Where a lead screw leaves its gearbox, a plain bearing must carry its 9.97 mm steel journal. The journal turns either way at up to 340 rpm on 12 V, for some tens of hours in a car's life, and nobody will oil it again. The bearing goes into a die-cast aluminium boss 16 mm across, which can be bored to suit. Measured from the boss's inner end face, against which a thrust bearing lies, there is 5.2 mm of depth before the screw's thread run-out begins, and nothing may stand proud of that face. Gear forces load the journal radially with about 200 N at a stall. Running play should be about 0.03 mm. The product uses one, so 200,000 a year.

Nobody oils it again, so the bearing has to bring its own oil: sintered bronze, pressed, sized and impregnated.

An outside of 13 mm leaves 1.5 mm of wall in the bush and as much in the boss. It is made 0.04 mm over its seat and pressed in on a mandrel, which keeps the bore at 10 mm and so the play at 0.03 mm. At 5 mm long it can sit 0.2 mm below the boss's face, clear of the thrust bearing.

The full bore is 4.4 mm long between its bevels, so 200 N at a stall gives 200 / (10 x 4.4) = 4.5 MPa, with the journal standing still.

Both ends are alike, so it can't go in the wrong way round. Each edge has a 0.3 mm bevel that ends in a 0.15 mm flat land, because a bevel run out to nothing would need a feather edge on the punch.

CAD program (build123d, mm):

```python
"""Front bush."""

from build123d import *

PRESS = 0.04
BUSH_L = 5
LEAD_IN = 0.3
LAND = 0.15
FRONT_JOURNAL_D = 10
FRONT_BUSH_D = 13


def half_section(*points, plane=Plane.XZ):
    """The (radius, height) outline of a round piece; a third number rounds that corner."""
    with BuildSketch(plane) as section:
        with BuildLine():
            Polyline(*[point[:2] for point in points], close=True)
        make_face()
        for r, z, blend in (point for point in points if len(point) == 3):
            fillet(section.vertices().sort_by_distance((r, z))[0], blend)
    return section.sketch


outside = FRONT_BUSH_D
bore = FRONT_JOURNAL_D

r, b = (outside + PRESS) / 2, bore / 2
end = [(b, LEAD_IN), (b + LAND, LEAD_IN), (b + LAND + LEAD_IN, 0), (r - LAND - LEAD_IN, 0), (r - LAND, LEAD_IN), (r, LEAD_IN)]
with BuildPart() as bush:
    revolve(half_section(*end, *[(radius, BUSH_L - z) for radius, z in reversed(end)]), Axis.Z)

result = bush.part
```
